- Skin of a stop tab that keeps a small folding body from closing further. Two such skins sandwich a 0.023 mm film; the finished tab is 0.098 mm thick.
- Datum: the body's fold line, Y along the tab's own half, X from the centre.
- The tab folds up from the half's side edge at X 2, between Y 0.3 and 2.0, with a film radius of 0.1. The fold is locked with epoxy.
- It must land on top of the other half's rail, which spans X 0.65 to 2.0. That half rises at 42° to this one, and its top face is 0.049 above the middle of its film.
- Proof torque at the fold line is 0.34 N mm, shared by two tabs.
- The tab must lift clear as the body opens.
- 20 skins a year, near water.

The edge that lands on the rail settles this shape. It is cut at a slant to match the 42° between the halves, so it lies along the rail when the body is set.

The tab is 1.4 mm high. Its lower edge is 2.05 mm long and its upper edge 3.55 mm, so the tip bears 2.1 mm from the fold line. If the tips take all the proof torque, each sees 0.34 / 2.1 / 2 = 0.08 N.

The tab is folded by 105°, so it leans 15° inward. Folded square, its inner face would stand at X 2.05 and miss the rail. With the lean, the inner face reaches X 1.69 at the tip.

I cut the skin by laser from 0.025 mm phenolic laminate with its 0.0125 mm adhesive, in the same panel as the body. One outline serves both faces of the film.

The model, in CadQuery:

```python
"""Stopper plate, drawn flat and not at the body's fold line: the origin is the middle of the tab's root, where its fold ends.

X runs along the root towards the other half, Y up the tab and Z through the skin.
"""

from math import copysign, cos, radians, sin
import cadquery as cq

GLASS = 0.025
ADHESIVE = 0.0125  # acrylic sheet, tacked to the glass and cut with it, so that the fold gaps stay free of glue
FILM = 0.023
FOLD_R = 0.1  # middle of the film at a locked fold
WIDTH = 4
TILT = 21  # each half above level, cocked
HINGE_GAP = 0.6  # bare film between the halves, made flat
STOPPER_ROOT = 2
STOPPER_HEIGHT = 1.4
STOPPER_FOLD = 105
PLATE = GLASS + ADHESIVE
PLATE_Z = FILM / 2
SKIN = PLATE_Z + PLATE
STOPPER_SEAM = STOPPER_ROOT - HINGE_GAP / 2


def past(edge, angle, radius=FOLD_R):
    """Where the laminate goes on after a fold about the X of `edge`; a positive angle folds up."""
    rise = copysign(radius, angle)
    return edge * cq.Location((0, 0, rise), (1, 0, 0), angle) * cq.Location((0, 0, -rise))


STOPPER_EDGE = cq.Location((WIDTH / 2, HINGE_GAP / 2 + STOPPER_SEAM / 2, 0), (0, 0, 1), -90)
STOPPER_AT = past(STOPPER_EDGE, STOPPER_FOLD)


def stopper_outline():
    """A tab that reaches past the hinge; its slanted edge lies on the other half's rail when cocked."""
    cocked = radians(2 * TILT)
    slant = []
    for height in (0, STOPPER_HEIGHT):
        _, y, z = (STOPPER_AT * cq.Location((0, height, SKIN))).toTuple()[0]
        slant.append((y + (z * cos(cocked) - SKIN) / sin(cocked), height))
    return (
        cq.Workplane("XY")
        .polyline([(-STOPPER_SEAM / 2, 0), *slant, (-STOPPER_SEAM / 2, STOPPER_HEIGHT)])
        .close()
    )


plate = stopper_outline().extrude(PLATE)

result = plate
```
